Design the cover that closes a gearbox's side opening and carries one end of its output hub. Distances run outwards from the wheel's middle plane, on the output axis.

The housing offers a joint face at 62 mm, a 234 mm bore, and eight M8 threads on 252 mm, the first 22.5° from horizontal. The inner faces of its feet lie 132.5 mm below the axis. The hub's ball bearing, 110 x 20 mm, starts at 44 mm and has a 1 mm shim behind it. A 90 x 10 mm shaft seal ends at 83 mm.

Customers' machines seat on a 250 mm face at 81 mm. They centre on 180 mm, up to 4 mm deep, and use eight M12 bolts on 215 mm, the first on the horizontal.

The bearing pushes sideways with up to 24 kN, in a jam. Hot oil stands behind the cover. Yearly need: 3,000.

The bearing must stay centred under 24 kN, so a spigot locates the cover and the screws only clamp it. The spigot is 19 mm long, with 0.09 mm of play in the 234 mm bore, and carries an O-ring groove.

Grey iron suits the shape. It is sand-cast without a core, then turned from both sides, drilled and tapped.

The outline is an octagon, 254 mm across its flats. Its corners carry the M8 screws, and its lower flat clears the feet by about 5 mm. The mounting face is scalloped at those corners. The screw heads end 77.5 mm out, below the 81 mm face, so a machine can seat flat over them.

The M12 holes are blind, with cast bosses behind them to keep the oil in. Pockets between the bosses and ribs save iron. Two threaded holes let a pair of the cover's own screws jack it off.

CAD program (CadQuery, mm):

```python
"""Side cover."""

from math import radians, tan
import cadquery as cq

BALL_OD = 110
BALL_W = 20
HUB_SEAL_OD = 90
WHEEL_SHIM_T = 1
GROOVE_DEPTH = 2.3
GROOVE_W = 4
DRAFT = 1.2
STOCK = 2.5
BLEND = 3
WALL = 7
DRUM_R, DRUM_Z = 127, 71
FACE_Z, FACE_R, SPIGOT_Z, SPIGOT_D, SPIGOT_IN_R = 81, 125, 85, 180, 84
FACE_PCD, FACE_HOLE = 215, (12, 1.75, 21, 25)  # thread, pitch, tapped and drilled depth
SCALLOPS, SCALLOP_R, LAND, SPOKE_W, POCKET_IN_R = (166, 22.5, 360, 8), 55, 5.5, 29, 97
RECESS_Z, RIB_Z, RIB_W, BOSS_R, BOSS_FOOT_R, BOSS_Z = 74, 78, 10, 51, 54, 84
BALL_Z, BALL_BOSS_R, BALL_SHOULDER_D, BALL_RELIEF = 44, 64, 100, 3  # inner face of the output bearings
BALL_BACK, BALL_SHOULDER_Z = BALL_Z + BALL_W, BALL_Z + BALL_W + WHEEL_SHIM_T
COVER_Z, COVER_R, OPENING_D = 62, 136, 234
COVER_FLAT = DRUM_R
COVER_IN_Z, COVER_IN_R, COVER_GROOVE_Z = 43, 107, 48  # the O-ring lies beyond the ends of the M12 holes
COVER_PCD = 252
SCREW_D = 8
SCREW_CLEAR = 9
SCREW_GRIP = 7.5
SPOT_D = 16
COVER_PARTING = 68
COVER_PLAY = 0.09
FACE_HOLES = (FACE_PCD / 2, 0, 360, 8)  # radius, start angle, span, count
COVER_SCREWS = (COVER_PCD / 2, 22.5, 360, 8)
COVER_JACKS = (123, 15, 360, 2)
SIDE_BORE = [(BALL_OD / 2 + 2, BALL_Z - 3), (BALL_OD / 2, BALL_Z - 1), (BALL_OD / 2, BALL_SHOULDER_Z), (BALL_SHOULDER_D / 2, BALL_SHOULDER_Z),
             (BALL_SHOULDER_D / 2, BALL_BACK + BALL_RELIEF), (HUB_SEAL_OD / 2, BALL_BACK + BALL_RELIEF), (HUB_SEAL_OD / 2, BOSS_Z - 1.5), (HUB_SEAL_OD / 2 + 0.5, BOSS_Z)]
SIDE_FACE = [(BALL_BOSS_R, BOSS_Z), (BALL_BOSS_R, SPIGOT_Z), (SPIGOT_D / 2 - 0.5, SPIGOT_Z), (SPIGOT_D / 2, SPIGOT_Z - 0.5), (SPIGOT_D / 2, FACE_Z), (COVER_R, FACE_Z)]


def tap_drill(d, pitch):
    return round(d - pitch, 1)


def turned(outline, blends=(), radius=BLEND):
    """A body of revolution about z from (r, z) corners; those listed in blends are rounded."""
    corners = [cq.Vector(r, 0, z) for r, z in outline]
    section = cq.Wire.makePolygon(corners, close=True)
    if blends:
        rounded = [v for v in section.Vertices() if any((v.Center() - corners[k]).Length < 1e-4 for k in blends)]
        section = section.fillet2D(radius, rounded)
    return cq.Workplane("XZ").add(section).toPending().revolve(360, (0, 0, 0), (0, 1, 0))


def octagon(flat):
    return cq.Sketch().rect(2 * flat, 2 * flat).rect(2 * flat, 2 * flat, angle=45, mode="i")


def drafted(sketch, z0, z1, edge=0, draft=DRAFT):
    """The sketch drawn from z0 to z1, narrowing by the draft, with its far edge rounded."""
    body = cq.Workplane("XY", origin=(0, 0, z0)).placeSketch(sketch).extrude(abs(z1 - z0), taper=draft)
    if edge:
        body = body.edges(">Z").fillet(edge)
    return body if z1 > z0 else body.mirror("XY", (0, 0, z0))


def tapped(d, pitch, thread, depth):
    """A blind tapped hole down from z = 0, with the drill's point."""
    r = tap_drill(d, pitch) / 2
    return turned([(0, 0), (0, -depth - r * tan(radians(20))), (r, -depth), (r, -thread), (d / 2, -thread), (d / 2, 0)])


def side_face_casting():
    """The scalloped mounting face with its spigot, seal boss and ribs, as cast."""
    star = (
        cq.Sketch()
        .circle(FACE_R + 0.5)
        .parray(*SCALLOPS)
        .circle(SCALLOP_R - 0.5, mode="s")
        .reset()
        .clean()
    )
    pockets = (
        cq.Sketch()
        .circle(FACE_R - LAND)
        .circle(POCKET_IN_R, mode="s")
        .parray(*SCALLOPS)
        .circle(SCALLOP_R + LAND, mode="s")
        .reset()
        .parray(*FACE_HOLES)
        .rect(40, SPOKE_W, mode="s")
        .reset()
        .clean()
        .vertices()
        .fillet(2.5)
        .reset()
    )
    bays = (
        cq.Sketch()
        .circle(SPIGOT_IN_R - 1)
        .circle(BOSS_FOOT_R, mode="s")
        .parray(BOSS_R, 30, 360, 6)
        .rect(SPIGOT_IN_R, RIB_W, mode="s")
        .reset()
        .clean()
        .vertices()
        .fillet(BLEND)
        .reset()
    )
    return (
        drafted(star, DRUM_Z, FACE_Z + STOCK, draft=3)
        .cut(drafted(pockets, FACE_Z + STOCK, RECESS_Z + 1, 1.5, 3))
        .union(turned([(0, RIB_Z), (SPIGOT_D / 2 + 3, RIB_Z), (SPIGOT_D / 2 + 2, SPIGOT_Z + STOCK), (0, SPIGOT_Z + STOCK)]))
        .cut(turned([(BOSS_FOOT_R, RIB_Z), (SPIGOT_IN_R - 1, RIB_Z), (SPIGOT_IN_R + 0.5, SPIGOT_Z + STOCK), (BOSS_R - 1.5, SPIGOT_Z + STOCK)]))
        .cut(drafted(bays, RIB_Z, RECESS_Z, 2, 5))
    )


def side_face_cuts():
    """What is machined off a side face: face, spigot, seal bore, bearing seat and eight tapped holes."""
    over = SPIGOT_Z + 2 * STOCK
    hole = tapped(*FACE_HOLE).val()
    holes = (
        cq.Workplane("XY", origin=(0, 0, FACE_Z))
        .polarArray(*FACE_HOLES)
        .eachpoint(lambda loc: hole.moved(loc), True)
    )
    return turned([(0, SIDE_BORE[0][1]), *SIDE_BORE, *SIDE_FACE, (COVER_R, over), (0, over)]).union(holes)


def bearing_room():
    """The cast hollow inside a side face, between the bosses of the bearing and of the tapped holes, and the rough bore."""
    floor, mouth, shoulder, seal = RECESS_Z - WALL, BALL_Z - 2, BALL_SHOULDER_Z - STOCK, HUB_SEAL_OD / 2 - 3
    boss = FACE_Z - FACE_HOLE[3] - WALL + 1
    room = turned([(0, 0), (COVER_IN_R + 2, 0), (COVER_IN_R - 1, floor), (BALL_BOSS_R + 1, floor), (BALL_BOSS_R, mouth), (BALL_OD / 2 - 2, mouth),
                   (BALL_OD / 2 - 3, shoulder), (seal + 0.5, shoulder), (seal, COVER_PARTING), (seal + 0.8, SPIGOT_Z + 5), (0, SPIGOT_Z + 5)], [2, 3, 4, 6])
    hole_boss = turned([(0, boss), (10, boss), (11, floor), (0, floor)], [1]).val()
    bosses = (
        cq.Workplane("XY")
        .polarArray(FACE_PCD / 2 - 2, 0, 360, 8)
        .eachpoint(lambda loc: hole_boss.moved(loc), True)
    )
    return room.cut(bosses)


def spigot(d, play, root, tip, groove):
    """The (r, z) corners of a centring spigot that points to -z, from its tip to its root, with an O-ring groove."""
    r, floor = (d - play) / 2, d / 2 - GROOVE_DEPTH
    return [(r - 1, tip), (r, tip + 1), (r, groove - GROOVE_W / 2), (floor, groove - GROOVE_W / 2), (floor, groove + GROOVE_W / 2), (r, groove + GROOVE_W / 2), (r, root)]


def cover_casting():
    joint, tip = COVER_Z - STOCK, COVER_IN_Z - STOCK
    return (
        drafted(octagon(COVER_FLAT), COVER_PARTING, joint)
        .union(drafted(octagon(COVER_FLAT), COVER_PARTING, DRUM_Z))
        .union(turned([(0, tip), (OPENING_D / 2 + 2, tip), (OPENING_D / 2 + STOCK, joint), (FACE_R, joint), (FACE_R, COVER_Z), (0, COVER_Z)], [2]))
        .union(side_face_casting())
        .cut(bearing_room())
    )


cover = (
    cover_casting()
    .intersect(turned([(0, 0), (BALL_BOSS_R + 5, 0), (BALL_BOSS_R + 5, COVER_IN_Z), *spigot(OPENING_D, COVER_PLAY, COVER_Z, COVER_IN_Z, COVER_GROOVE_Z),
                       (COVER_R, COVER_Z), (COVER_R, 2 * FACE_Z), (0, 2 * FACE_Z)]))
    .cut(side_face_cuts())
)
drum_face = cq.Workplane("XY", origin=(0, 0, DRUM_Z))
cover = (
    cover.copyWorkplane(drum_face)
    .polarArray(*COVER_SCREWS)
    .cboreHole(SCREW_CLEAR, SPOT_D, DRUM_Z - COVER_Z - SCREW_GRIP)
)
# two of the cover's screws jack it off
cover = cover.copyWorkplane(drum_face).polarArray(*COVER_JACKS).hole(SCREW_D)

result = cover
```
